Dust on a spinning code disc causes false counts. This part encloses the disc between a carrier plate and the upper board, and holds the lamp in line with its tracks. Datum: the carrier plate's top, z up, on the shaft's axis.

- Disc: 35 diameter, z = 3.5 to 4.5, 4500 rpm.
- Upper board's underside: z = 12.
- Lamp: can 4.7 across, rim 5.4 x 0.5 with its back at z = 11.7, lens tip at 5.7; centred at x = 14.5. It is soldered to the upper board and enters from above.
- Lower board: 1.6 thick, leaves outward along +x, up to 10.8 either side of the x axis where it passes beneath this part.
- Carrier: M2 threads at 135° and 315° on a 45 circle; 2.0 holes at 155° and 265° on a 43 circle.
- Posts come within 20.0 of the axis.
- 85 °C. Make 20,000 a year.

Disc and posts leave a narrow band for the wall, from radius 17.5 to 20.0. A bore of 37 and a 1.2 wall keep 0.9 from the disc and about 0.3 from the posts. The ring is 11.7 high, so a 0.3 gap remains under the upper board and the ring never carries it.

A boss on the inside guides the lamp through a 5.0 hole, with a counterbore for its rim. The hole leaves 0.15 all round, so the lamp drops in as the board is lowered. An opening 1.95 high lets the lower board pass under the wall.

Two 1.9 pegs locate the ring. They do not stand opposite each other, so it fits one way only. Two ears 1.6 thick take the M2 screws.

Glass-filled PBT stays stiff at 85 °C, and moulding forms ring, pegs and lamp guide together. All shapes release along the axis, with 1° of draft on the wall.

The part in build123d (millimetres):

```python
"""Dust ring. Shuts the disc in between base and main board, and guides the emitter over the tracks; two pegs locate it on the base, one way only."""

import math
from build123d import *

LEAD_IN = 0.3
M2_HOLE = 2.4
BASE_D = 51
ENCODER_PCD = 45  # all screws of the encoder stand on this circle
CLAMP_ANGLES = (44, 224)
PILLAR_ANGLES = (66, 180, 294)
RING_EAR_ANGLES = (135, 315)
RING_PEG_PCD, RING_PEG_ANGLES, RING_PEG_D, RING_PEG_H = 43, (155, 265), 1.9, 1.5
DETECTOR_SCREW_ANGLES = (-24.5, 24.5)
BOARD_T = 1.6
DETECTOR_CORNERS = ((10.5, 8.5), (19.5, 12))
TRACK_R = 14.5  # middle of the disc's six tracks
DUST_RING_BORE, DUST_RING_WALL, DUST_RING_H = 37, 1.2, 11.7
HOLDER_D, HOLDER_H, HOLDER_PLAY = 7.6, 4.5, 0.15
EMITTER_D = 4.7
EMITTER_RIM_D = 5.4
EMITTER_RIM_T = 0.5
DOWN = (Align.CENTER, Align.CENTER, Align.MAX)


def polar(radius, angle):
    return radius * math.cos(math.radians(angle)), radius * math.sin(math.radians(angle))


def lean(height, angle):
    return height * math.tan(math.radians(angle))


RING_PEGS = [polar(RING_PEG_PCD / 2, angle) for angle in RING_PEG_ANGLES]
CLAMP_SCREWS, PILLARS, RING_SCREWS, DETECTOR_SCREWS = (
    [polar(ENCODER_PCD / 2, angle) for angle in angles] for angles in (CLAMP_ANGLES, PILLAR_ANGLES, RING_EAR_ANGLES, DETECTOR_SCREW_ANGLES))


def outline(*corners, plane=Plane.XZ):
    """A closed sketch through corners (u, v) or (u, v, fillet radius); on XZ it is the half section of a round piece."""
    with BuildSketch(plane) as sketch:
        Polygon(*[corner[:2] for corner in corners], align=None)
        for u, v, radius in (corner for corner in corners if len(corner) == 3):
            fillet(sketch.vertices().sort_by_distance((u, v, 0))[0], radius)
    return sketch.sketch


def drafted(sketch, height, angle):
    """The level sketch extruded along z; its walls lean in by the angle of draft."""
    pull, solids = Vector(0, 0, height).normalized(), []
    for face in sketch.faces():
        prism = Solid.extrude(face, (0, 0, height))
        walls = [wall for wall in prism.faces() if abs(wall.normal_at().Z) < 0.5]
        solids.append(prism.draft(walls, Plane(face.center(), z_dir=pull), angle))
    return solids


def detector_gate(reach):
    """The way for the detector board under the dust ring's wall."""
    half, high = DETECTOR_CORNERS[1][1] - 0.8, BOARD_T + 0.35
    with BuildPart() as gate:
        extrude(outline((-half - 0.2, 0), (half + 0.2, 0), (half, high), (-half, high), plane=Plane.YZ), reach, dir=(1, 0, 0))
    return gate.part


r, slope = DUST_RING_BORE / 2, lean(DUST_RING_H, 1)
with BuildPart() as dust:
    with BuildSketch():
        for x, y in RING_SCREWS:
            SlotCenterPoint((0.9 * x, 0.9 * y), (x, y), 5.2)
        for x, y in RING_PEGS:
            SlotCenterPoint((0.9 * x, 0.9 * y), (x, y), 3.2)
        Circle(r + 0.5, mode=Mode.SUBTRACT)
        with Locations(*RING_SCREWS):
            Circle(M2_HOLE / 2, mode=Mode.SUBTRACT)
    extrude(amount=BOARD_T)
    with Locations(*RING_PEGS):
        Cylinder(RING_PEG_D / 2, RING_PEG_H, align=DOWN)
    chamfer(dust.edges().group_by(Axis.Z)[0], LEAD_IN)
    revolve(outline((r, 0), (r + DUST_RING_WALL, 0), (r + DUST_RING_WALL - slope, DUST_RING_H), (r - slope, DUST_RING_H)), Axis.Z)
    with BuildSketch(Plane.XY.offset(DUST_RING_H), mode=Mode.PRIVATE) as plan:
        SlotCenterPoint((r, 0), (TRACK_R, 0), HOLDER_D)
        Circle(r + 0.5, mode=Mode.INTERSECT)
    add(drafted(plan.sketch, -HOLDER_H, 1))
    with Locations((TRACK_R, 0, DUST_RING_H)):
        CounterBoreHole(EMITTER_D / 2 + HOLDER_PLAY, EMITTER_RIM_D / 2 + HOLDER_PLAY + 0.05, EMITTER_RIM_T + 0.3, HOLDER_H)
    add(detector_gate(BASE_D / 2), mode=Mode.SUBTRACT)

result = dust.part
```
